In a wearable claw, a slider beside the centreline must push and pull a rod that lies on it, while the rod turns by up to 112°. This part joins them. x runs back from the collar's face.

- Slider: a 2.5 mm plate, 4 to 6.5 mm left of centre, with its front edge at x 41.8, slotted for this part at x 44.5 to 49. It travels 8 mm forward from there.
- Walls: 8.25 mm each side of centre.
- To be cleared: a wheel round the rod's axis, with its rear face at x 21.5, and a second slider, 4 to 6.5 mm right of centre, that comes forward to x 53.4.
- Rod: its 4.4 mm end stops at x 38.6. A disc of 8.4 mm sits on it from x 33.5 to 36. Ahead of x 30 the rod is wider.
- The rod's end enters from the front; the disc is put on afterwards, from below.
- A similar plate lies on top and shares the pull, but not the push.
- Push up to 45 N if the claw is blocked; pull 8.5 N.
- Layer height 2.5 mm, on the rod's axis. 3,000 a year; dry rooms.

Push and pull need separate faces that don't care about the rod's angle. A T-shaped slot gives both, and it can be laser-cut in a flat plate of 2.5 mm MDF.

The slot's mouth is 4.8 mm wide, so the rod's 4.4 mm end slips in. Behind it the slot opens to 9.2 mm for the disc. The floor, at x 38.8, pushes the rod's end. At any angle that end bears within this plate's thickness, so this plate takes the whole 45 N; the taller disc pulls on both plates. Two lips 3 mm thick pull on the disc with 0.1 mm of slack.

The slider pushes about 5 mm off centre, so 45 N tries to twist this plate by some 240 N mm. The plate therefore spans both walls with 0.2 mm of play a side, and they keep it square. A tenon 4.5 mm long goes through the slider, and a tail runs back along the slider's inner face to x 58. The slider's front edge bears on the plate too, beside the slot. Even if that edge alone takes the push, 1.25 mm out, the 3 mm of board behind the slot's floor is bent with 45 × 1.25 / (2.5 × 3² / 6) = 15 N/mm², against some 20 for MDF; the tenon alone would be bent with 45 × 1.25 / (2.5 × 4.5² / 6) = 6.7 N/mm². The front edge, at x 30.4, stays behind the rod's wide part, and at full travel 0.9 mm short of the wheel. The slanted edge at the right rear clears the second slider.

CAD program (build123d, mm):

```python
"""Pusher. X runs back from the collar's face, Y to the right from the rod's axis, and Z up from the plate's underside, 1.25 mm below that axis."""

from math import cos, radians, sin, tan
from build123d import *

T = 2.5
PLAY = 0.2  # on each side of a waxed piece that slides
DRIVE_GAP = (0.1, 0.2)  # between the lips and the disc, and between the rod's end and the floor
LEAD = 0.4  # lead-in on the tenon and at the slot's mouth
DRIVE_Y = 4  # from the centre to the slider's inner face
TOOL_Y = 8.25
PUSHER_X, NOSE_X, PUSHER_SIDE_X, PUSHER_REAR_X = 30.4, 41.8, 45, 58
PUSHER_TENONS = [(44.5, 49), (51.5, 56)]  # of the lower and the upper pusher
ROD_HEAD = 4.4
ROD_HEAD_L = 2.6
ROD_COLLAR_X, ROD_COLLAR_D = 33.5, 8.4
ROD_END_X = ROD_COLLAR_X + T + ROD_HEAD_L


def rounded(points, radius=0, closed=True):
    """Lines through the points with an arc at each corner; a point is (place, radius), or (place, None) for the common radius."""
    corners = []
    for k, (p, r) in enumerate(points):
        before, after = points[k - 1][0] - p, points[(k + 1) % len(points)][0] - p
        r, half = radius if r is None else r, radians(before.get_angle(after)) / 2
        if not r or half > radians(89) or not closed and k in (0, len(points) - 1):
            corners.append((p, None, p))
            continue
        run = min(r / tan(half), 0.48 * before.length, 0.48 * after.length)
        a, b = before.normalized(), after.normalized()
        corners.append((p + a * run, p + (a + b).normalized() * run * (1 - sin(half)) / cos(half), p + b * run))
    edges = []
    for k, (start, middle, end) in enumerate(corners):
        if middle is not None:
            edges.append(Edge.make_three_point_arc(start, middle, end))
        if closed or k < len(corners) - 1:
            edges.append(Edge.make_line(end, corners[(k + 1) % len(corners)][0]))
    return Wire(edges)


def both(half):
    """A half outline and its mirror image."""
    return [*half, *[(-p[0], *p[1:]) for p in half[::-1] if p[0]]]


class Outline(BaseSketchObject):
    """A polygon with rounded corners; a third number gives a corner its own radius."""

    def __init__(self, points, radius=0, mode=Mode.ADD):
        if sum(a[0] * b[1] - b[0] * a[1] for a, b in zip(points, [*points[1:], points[0]])) < 0:
            points = points[::-1]
        super().__init__(Face(rounded([(Vector(*p[:2]), p[2] if len(p) > 2 else None) for p in points], radius)), mode=mode)


class Tenon(Outline):
    """A rectangle with a lead-in at each corner."""

    def __init__(self, x0, x1, y0, y1):
        (x0, x1), (y0, y1) = sorted((x0, x1)), sorted((y0, y1))
        super().__init__([(x0 + LEAD, y0), (x1 - LEAD, y0), (x1, y0 + LEAD), (x1, y1 - LEAD), (x1 - LEAD, y1), (x0 + LEAD, y1), (x0, y1 - LEAD), (x0, y0 + LEAD)])


tenon = PUSHER_TENONS[0]

wall, lips, room = TOOL_Y - PLAY, ROD_HEAD / 2 + PLAY, ROD_COLLAR_D / 2 + 2 * PLAY
back, floor = ROD_COLLAR_X - DRIVE_GAP[0], ROD_END_X + DRIVE_GAP[1]
slot = both([(lips + 2 * LEAD, PUSHER_X - LEAD, 0), (lips, PUSHER_X + LEAD, 0), (lips, back, 0), (room, back, 0.3), (room, floor, 1.2)])
with BuildPart() as part:
    with BuildSketch():
        Outline([(PUSHER_X, -wall), (NOSE_X, -wall, LEAD), (NOSE_X, -DRIVE_Y, 0), (PUSHER_REAR_X, -DRIVE_Y, LEAD), (PUSHER_REAR_X, 0),
                 (PUSHER_SIDE_X, wall), (PUSHER_X, wall)], 1.5)
        Tenon(*tenon, -DRIVE_Y - T - LEAD, 0)
        Outline([(x, y, r) for y, x, r in slot], mode=Mode.SUBTRACT)
    extrude(amount=T)

result = part.part
```
